- Job: the pivot between a knee damper's rod eye and the forked lever of a prosthetic knee.
- Datum: the middle of the fork. Its slot is 12.4 mm wide and its ears end 14 mm out on each side. Both ears are bored 8 H7.
- The eye between them has a PTFE-lined bush, 8 mm bore, 12 mm long, which turns on the pin.
- As the knee bends, the fork swings in between the shin's walls, 20 mm from the middle on each side, which must not be touched. With the knee straight it stands behind them, open at both ends.
- Load: 4,000 N across the pin when the damper brakes, at many steps a day.
- It must come out with hand tools, so that the damper can be serviced.
- Indoor use, no grease. One per leg, ten a year.

Bending decides the material. Each ear takes 2,000 N at its middle, 10.1 mm out, and the eye's load is spread over 12 mm, so the moment is 2,000 × (10.1 − 3) = 14,200 N mm. On a pin of 7.97 mm that gives 286 MPa, again and again. Soft stainless steel yields at some 210 MPa. I use 420, turned, hardened and ground, which also gives the lined bush a hard, smooth partner.

The pin has no head, so with the knee straight it slides out to either side. E-clips hold it. Their grooves have a 6 mm root and begin 14.1 mm from the middle, just outside the ears and away from the bending. At 34 mm long it keeps 2 mm of metal beyond each groove and stays 3 mm clear of the shin's walls. Bevels of 0.5 mm lead it in.

The model, in CadQuery:

```python
"""Upper pin."""

import cadquery as cq

LEAD_IN = 0.5
EAR_W = 28
DAMPER_PIN = 8
PIN_PLAY = 0.03
UPPER_PIN_L = 34
CLIP_GROOVE = 6
CLIP_T = 0.7

UPPER_CLIP_AT = EAR_W / 2 + 0.1


def pin_section(length, clip_at):
    r, root, far = (DAMPER_PIN - PIN_PLAY) / 2, CLIP_GROOVE / 2, clip_at + CLIP_T + 0.05
    half = [(r, clip_at), (root, clip_at), (root, far), (r, far), (r, length / 2 - LEAD_IN), (r - LEAD_IN, length / 2), (0, length / 2)]
    return [(x, -z) for x, z in half[::-1]] + half


half_section = pin_section(UPPER_PIN_L, UPPER_CLIP_AT)

result = cq.Workplane("XZ").polyline(half_section).close().revolve(360, (0, 0, 0), (0, 1, 0))
```
